The seal of a 50 ml dosing piston: it slides in a glass cylinder and is the only part of the piston that the reagent touches.
- Cylinder: polished glass, bore 26.6 mm, stroke 90 mm.
- Core that carries it, measured up from the core's lower face: 24.1 mm across up to 8.5 mm, then 23.4 mm. Spanner flats start at 11.5 mm and must stay free.
- An O-ring in the core, centred 2.7 mm up, stands out to 25 mm across and may be used to press the seal outward.
- Load: 56 N down when dosing, 278 N at stall (5 bar). Filling pulls it off the core with about 31 N, of which 20 N is assumed friction.
- Reagents: water, ethanol, dilute hydrochloric acid and dilute sodium hydroxide, at 4 to 40 °C. It is taken out and steamed at 121 °C.
- Needed: 2,000 a year.

PTFE bears all four reagents and the steam, and slides on glass without grease. It can't be injection moulded, so I turn the part from rod, which is reasonable for 2,000 a year.

It is a thin cup over the core. Only a narrow lip, 26.68 mm across, touches the glass. PTFE creeps and shrinks in the cold, so the lip sits right over the core's O-ring. The cup's bore of 24.2 mm squeezes that by 0.4 mm, and it keeps pushing the lip outward. The rest of the wall stands 0.1 to 0.3 mm off the glass.

A bead inside the rim snaps 0.3 mm behind the core's shoulder. In the cylinder the rim can open by only 0.1 mm, so it can't let go. The pull of 31 N gives 31 / 22 = 1.4 MPa on the bead. The floor is 2.5 mm thick and lies on the core, which takes the thrust. The cup ends 0.5 mm below the flats.

The part in build123d (millimetres):

```python
"""Piston. A thin cup: an O-ring behind its lip keeps that on the glass, cold or warm. Its bead snaps over the core, and the glass keeps it there.
z = 0 is the cup's underside, 2.5 below the core's lower face."""

from build123d import *

PRESS = 0.04
BORE = 26.6
BEAD = 0.3
CUP_H = 13.5
CUP_FLOOR = 2.5
CUP_R = 12.1
LIP_AT = 5.2
CORE_NECK = 11


def outline(points, plane=Plane.XY):
    """A polygon; a third number rounds that corner."""
    with BuildSketch(plane) as sketch:
        Polygon(*[p[:2] for p in points], align=None)
        for x, y, radius in (p for p in points if len(p) == 3):
            fillet(sketch.vertices().sort_by_distance((x, y, 0))[0], radius)
    return sketch.sketch


def revolved(profile):
    """A profile of (radius, height) turned about z."""
    with BuildPart() as body:
        revolve(outline(profile, Plane.XZ), Axis.Z)
    return body.part


LIP_R, LAND_R, WAIST_R, CORE_R = BORE / 2 + PRESS, BORE / 2 - 0.1, BORE / 2 - 0.3, CUP_R - 0.05
CUP_OUT = [(LAND_R - 0.3, 0), (LAND_R, 0.6), (LAND_R, LIP_AT - 1.7), (LIP_R, LIP_AT - 0.7), (LIP_R, LIP_AT + 0.7), (WAIST_R, LIP_AT + 2),
           (WAIST_R, CORE_NECK - 2), (LAND_R, CORE_NECK - 1), (LAND_R, CUP_H)]
CUP_IN = [(CUP_R + 0.1, CUP_H), (CORE_R - BEAD, CUP_H - 1.2), (CORE_R - BEAD, CORE_NECK), (CUP_R, CORE_NECK), (CUP_R, CUP_FLOOR)]

with BuildPart() as cup:
    add(revolved([(0, 0), *CUP_OUT, *CUP_IN, (0, CUP_FLOOR)]))

result = cup.part
```
